The condenser of a portable chiller must give 1,140 W to 300 m³/h of filtered room air at up to 35 °C, with its tubes about 15 K warmer than the air on average. Its finned block takes 36 passes of copper tube, 7.94 mm across, which are slid in and then expanded to 8.05 mm; they lie in three rows of twelve, 25 mm apart in the row and 21.65 mm between rows, the middle row 12.5 mm lower. End plates 178 mm apart bound the block, in a space 72 mm deep and 309 mm high that begins 16 mm before the first row and 7 mm below the lowest tube's centre; 3,000 blocks are needed a year.

Air takes heat poorly, so the block needs area. Seventy-one fins of 65 × 300 mm, less their holes, give 71 × 2 × 0.0177 = 2.5 m². At an assumed 30 W/m²K, 1,140 W then needs 1,140 / (30 × 2.5) = 15 K, which is still to be tested. At a pitch of 2.5 mm the 71 fins stack to 71 × 2.5 = 177.5 mm, just inside the end plates. The fins are aluminium 3003, 0.15 mm thick, which conducts well and is cheap and light. At 213,000 fins a year, 71 for each block, a press die pays. It also draws a collar round each hole, which spaces the fins and gives the tube a wide contact. One die makes all fins alike, so the last one has collars too, and 72 fins would stack to 72 × 2.5 = 180 mm, 2 mm more than there is between the end plates. The holes are 8.05 mm, so the tubes slide in with 0.1 mm of play and grip once expanded. The outline leaves 2.2 mm of metal beyond the highest and lowest holes.

CAD program (build123d, mm):

```python
"""Fin pack. x runs from the first row to the last, y up and z from fin to fin.

The origin lies on the first fin's outer face, 10.8 mm before the first row and 6.25 mm below the lowest tube's centre.
"""

from math import radians, sin
from build123d import *

TUBE_PITCH, ROWS, TUBES, FIN_T, FIN_PITCH, FINS = 25, 3, 12, 0.15, 2.5, 71
ROW_PITCH = TUBE_PITCH * sin(radians(60))
EXPANDED = 8.05  # the holes of fins and end plates, and the hairpins once they are expanded in them
FIN_Y = 58
FIN_Z = 19
CUT = Mode.SUBTRACT
PASSES = [(FIN_Y + (row + 0.5) * ROW_PITCH, FIN_Z + TUBE_PITCH * (k + 0.25 if row % 2 else TUBES - k - 0.25))
          for row in range(ROWS) for k in range(TUBES)]
FIN_SIZE, FIN_HOLES = (ROWS * ROW_PITCH, TUBES * TUBE_PITCH), [(y - FIN_Y, z - FIN_Z) for y, z in PASSES]


def rod(d, z0, z1, at=((0, 0),), mode=Mode.ADD):
    with Locations(*[(x, y, (z0 + z1) / 2) for x, y in at]):
        Cylinder(d / 2, abs(z1 - z0), mode=mode)


with BuildPart() as pack:
    with Locations(*[(0, 0, k * FIN_PITCH) for k in range(FINS)]):
        Box(*FIN_SIZE, FIN_T, align=Align.MIN)
    rod(EXPANDED + 2 * FIN_T, 0, FINS * FIN_PITCH, FIN_HOLES)  # collars, on the last fin too
    rod(EXPANDED, 0, FINS * FIN_PITCH, FIN_HOLES, CUT)

result = pack.part
```
